- Closes the cable exit of a small aluminium servo case and keeps a tug on the lead away from the solder joints.
- Datum: centre of the opening on the case's outer end face, x outward, z up.
- Opening: 2.5 wide, 4.6 high. The wall is 1.55 thick in the middle, and its inner face is round, R5.15 about an upright axis at x -6.7.
- The lower case piece slides up round the grommet; its seam with the next piece lies at z 2.0.
- Lead: three 1.1 mm wires side by side in a flat row, upright, 3.3 x 1.1 together. They are threaded through before soldering.
- The lead bends just outside the case. -15 to 70 °C.
- 3,000 a year.

The part has to seal, grip and let the lead bend, so it is moulded in NBR.

The neck is 2.8 x 4.9 mm, 0.3 mm larger than the opening each way. The rubber beside the wires is 0.85 mm thick and is squeezed by 0.15 mm, or 18 percent, which makes it grip the lead. Round corners of R0.6 lead the neck into the opening as the case slides over it.

Outside, a flange of 6.3 x 4.2 x 1.2 mm covers the edge of the opening. Inside, ears 4.2 mm wide follow the round wall and stop the grommet from being pulled out. They end at the seam, z 2.0, so they don't foul the piece above.

A nose reaches 3.2 mm out of the case and supports the lead where it bends. The slot is 3.3 x 1.1 mm, the size of the three wires, and a side core forms it.

CAD program (OpenSCAD, mm):

```openscad
// Grommet. Its origin lies on the case's end face, with the lead along X.

$fn = 96;
eps = 0.01;

CASE_L = 30;
LOWER_SEAM = 18.5;
SHAFT_X = 8.5;
STAGES = [  // module, pinion teeth, wheel teeth
    [0.3, 8, 27],
    [0.3, 9, 28],
    [0.3, 9, 28],
    [0.3, 9, 28],
    [0.4, 9, 21],
];
CENTRES = [for (s = STAGES) s[0] * (s[1] + s[2]) / 2];
PIN_B_X = SHAFT_X - CENTRES[4];
PIN_A_X = PIN_B_X - CENTRES[3];
MOTOR_X = PIN_A_X - CENTRES[0];
CUP_END_R = 5.15;
WIRE_D = 1.1;
GROMMET_Z = 16.5;
GROMMET_OUT = 3.2;
GROMMET_R = 0.6;
NOSE_H = 4.9;
NOSE_W = 2.8;
NOSE_EDGE = 0.3;
FLANGE_H = 6.3;
FLANGE_W = 4.2;
FLANGE_T = 1.2;
GROMMET_IN = 2.8;

// Round post along Z with a rounded top edge
module post(l) {
    rotate_extrude()
        polygon(concat(
            [[0, 0], [GROMMET_R, 0]],
            [for (a = [0 : 3.75 : 90])
                [GROMMET_R - NOSE_EDGE + NOSE_EDGE * cos(a),
                 l - NOSE_EDGE + NOSE_EDGE * sin(a)]],
            [[0, l]]
        ));
}

// Block along X from x0 to x1, with round corners and a rounded outer end
module rounded_block(w, h, x0, x1) {
    translate([x0, 0, 0])
        rotate([90, 0, 90])
            hull()
                for (y = [-1, 1], z = [-1, 1])
                    translate([y * (w / 2 - GROMMET_R), z * (h / 2 - GROMMET_R), 0])
                        post(x1 - x0);
}

// ears behind the cup's round end wall
module ears() {
    translate([0, 0, -NOSE_H / 2])
        linear_extrude(LOWER_SEAM - GROMMET_Z + NOSE_H / 2)
            intersection() {
                translate([-GROMMET_IN, -FLANGE_W / 2])
                    square([GROMMET_IN, FLANGE_W]);
                translate([-MOTOR_X - CASE_L / 2, 0])
                    circle(CUP_END_R, $fn = 192);
            }
}

module wire_slot() {
    translate([-GROMMET_IN - eps, 0, 0])
        rotate([90, 0, 90])
            linear_extrude(GROMMET_IN + GROMMET_OUT + 2 * eps)
                hull()
                    for (z = [-WIRE_D, WIRE_D])
                        translate([0, z])
                            circle(d = WIRE_D);
}

module grommet() {
    difference() {
        union() {
            // the neck's round corners lead it into the notch
            rounded_block(NOSE_W, NOSE_H, -GROMMET_IN, GROMMET_OUT);
            rounded_block(FLANGE_W, FLANGE_H, 0, FLANGE_T);
            ears();
        }
        wire_slot();
    }
}

grommet();
```
